A robot inserts pencil leads with a slim holder that stands beside its flange's axis. Design the plate between flange and holder.

The flange follows ISO 9409-1-31.5-4-M5: 40 mm across, a 20 H7 recess 6 mm deep, four M5 threads on a 31.5 mm circle, and a 5 H7 pin hole on the same circle, midway between two threads. The holder is 16 mm thick, parallel to the flange's axis and 40 mm from it, on the pin hole's side. It ends in an M6 stud 13 mm long, and its nut goes on from behind.

The holder with its lead weighs about 0.1 kg and is pushed along its length with up to 5 N. The plate may be taken off and refitted, and the 0.57 mm lead must then find its 0.7 mm hole again. Dry workshop; 1,500 a year.

Refitting without a new set-up is the real demand. A 19.96 mm pilot, 3 mm high, enters the recess, and a 5 mm pin fixes the angle. The standard keeps the pin hole round, so pilot and hole must hold their places to 0.03 mm. Both are on the same face. Even so, pilot and pin alone don't bring the lead back closely enough: the pilot (h8) has 0.04 to 0.09 mm of play in the recess, so the plate can turn a little about its pin, and the lead, 24 mm beyond the pin, can shift by 0.06 to 0.14 mm, where its hole leaves it 0.065 mm each way. The play is therefore taken up to the same side each time: at the first set-up and at every refit the plate is turned clockwise, seen from the holder's side, until it stops, and held there while its screws are tightened. Their heads drag it the same way. Pilot and pin then bear where they bore before, and the lead comes back to its hole.

The plate is milled from 6061-T6 bar and anodised. Bar suits it because the pilot stands up from the plate, which a cut sheet couldn't give.

Strength is no issue: 5 N at 40 mm is 0.2 N m. Even on the narrow end's 18 mm width, 6 mm thick, that is under 2 MPa. The 6 mm also leaves 7 mm of the stud for the nut.

The outline wraps a 42 mm circle round the flange and an 18 mm one round the holder, 1 mm proud of each. At 40 mm out, the nut stands well clear of the flange's rim.

The part in CadQuery (millimetres):

```python
"""Tool plate."""

import math
import cadquery as cq

FIT = 0.04  # play of a pilot, taken off the shaft
CLEARANCE = {2.5: 2.9, 3: 3.4, 4: 4.5, 5: 5.5, 6: 6.6, 8: 9, 10: 11}
FLANGE_D = 40
FLANGE_PCD = 31.5
FLANGE_RECESS = 20
FLANGE_PIN = 5
TOOL_PLATE, TOOL_OFFSET, TOOL_PILOT = 6, 40, 3
HOLDER_D = 16


def polar(r, angle, centre=(0, 0)):
    return centre[0] + r * math.cos(math.radians(angle)), centre[1] + r * math.sin(math.radians(angle))


def band(r0, r1, centre):
    """The outline of a band round a wheel at the origin and another at centre."""
    toward, lean = math.degrees(math.atan2(centre[1], centre[0])), math.degrees(math.acos((r0 - r1) / math.hypot(*centre)))
    near, far = [polar(r0, toward + a) for a in (lean, 180, -lean)], [polar(r1, toward + a, centre) for a in (-lean, 0, lean)]
    return (
        cq.Workplane("XY")
        .moveTo(*near[0])
        .threePointArc(near[1], near[2])
        .lineTo(*far[0])
        .threePointArc(far[1], far[2])
        .close()
    )


TOOL_PLATE_OUTLINE = (FLANGE_D / 2 + 1, HOLDER_D / 2 + 1, (0, TOOL_OFFSET))

plate = band(*TOOL_PLATE_OUTLINE).extrude(TOOL_PLATE)
pilot = cq.Workplane("XY").circle((FLANGE_RECESS - FIT) / 2).extrude(-TOOL_PILOT)  # its play is taken up by turning the plate clockwise, seen from the holder's side, at each fitting

result = (
    plate.union(pilot)
    .faces(">Z")
    .workplane(origin=(0, 0, TOOL_PLATE))
    # screws
    .polarArray(FLANGE_PCD / 2, 45, 360, 4)
    .hole(CLEARANCE[5])
    # pin
    .pushPoints([(0, FLANGE_PCD / 2)])
    .hole(FLANGE_PIN)
    # holder
    .pushPoints([(0, TOOL_OFFSET)])
    .hole(6.1)
)
```
